Inside a robot's base, cable conduits lie looped round a central tower and roll along as the robot turns. Closer in, the end stop sweeps round. Keep the two apart.

Heights are from the foot's underside, radii from the turning axis.
- The stop's pin sweeps out to radius 292, above height 228.
- Its rubber buffers, 70 in diameter and centred at radius 253 and height 226.5, swing between -110° and 14°, where they meet their stops, and bulge outward when crushed.
- The conduits begin at radius 301. They pass the two posts only at the shelf's height and above.
- The base's floor is at 52; the column turns above 330.
- Two posts, at -84° and -12°, each offer two M6 threads at heights 146 and 171, on pads that face outward at radius 295.8.
- A shelf for the upper conduits will be welded to your part's outside at height 254, from -75° to 25°.

Load: the cables' weight and rubbing. 500 a year.

Only 9 mm lie between the pin's sweep and the conduits, so this has to be a thin wall. A 2 mm ring with an inner radius of 296 leaves 4 mm to the pin and 3 mm to the conduits.

It is a strip of 5052-H32 aluminium, laser-cut flat with its holes, rolled and TIG-welded at the seam. The alloy welds well, which the shelf needs too, and the load is small.

The wall stands from height 54, just off the floor, to 296, so it also stands behind the conduits that lie on the shelf. A window 50 mm high, from height 196 to 246, runs from -111° to 15°, for a crushed buffer to bulge into instead of denting the wall. The buffers are crushed against their stops at -110° and 14°, so the window runs on 1°, about 5 mm, past each stop; one that ended 2° short of them would leave about 10 mm of wall in the way. A buffer crushed to half its length swells to about 99 mm across and also presses on the wall up to height 251, where the shelf leaves no room for a higher window; so look the wall over whenever a buffer is renewed, and renew it too if it is bent. A shelf 6 mm higher would leave room for a window up to height 252; whether to raise it is for the lead engineer to choose.

Four 6.6 mm holes match the posts, and the screws go in from outside. Their heads, 6 mm high, stand out to radius 304, which is free there because the conduits pass above them.

The part in CadQuery (millimetres):

```python
"""Loop guide."""

import cadquery as cq

CLEAR = {3: 3.4, 4: 4.5, 5: 5.5, 6: 6.6, 8: 9, 10: 11, 12: 13.5, 16: 17.5, 24: 26}

TROUGH_FLOOR = 52
GUIDE_R = 296
GUIDE_THICK = 2
GUIDE_LOW = TROUGH_FLOOR + 2
GUIDE_TOP = 296
GUIDE_WINDOW, GUIDE_POSTS, GUIDE_SCREWS = (-111, 15, 196, 246), (-84, -12), (146, 171)  # angles and heights; a crushed buffer swells into the window, which runs 1 degree past each stop


def make_loop_guide():
    first, last, low, high = GUIDE_WINDOW
    guide = (
        cq.Workplane("XY", origin=(0, 0, GUIDE_LOW))
        .circle(GUIDE_R + GUIDE_THICK)
        .circle(GUIDE_R)
        .extrude(GUIDE_TOP - GUIDE_LOW)
    )
    window = (
        cq.Workplane("XZ")
        .moveTo(GUIDE_R, (low + high) / 2)
        .rect(GUIDE_R, high - low)
        .revolve(last - first, (0, 0, 0), (0, 1, 0))
        .rotate((0, 0, 0), (0, 0, 1), first)
    )
    guide = guide.cut(window)
    screws = (
        cq.Workplane("YZ", origin=(GUIDE_R - 1, 0, 0))
        .pushPoints([(0, z) for z in GUIDE_SCREWS])
        .circle(CLEAR[6] / 2)
        .extrude(GUIDE_THICK + 2)
    )
    for a in GUIDE_POSTS:
        guide = guide.cut(screws.rotate((0, 0, 0), (0, 0, 1), a))
    return guide


result = make_loop_guide()
```
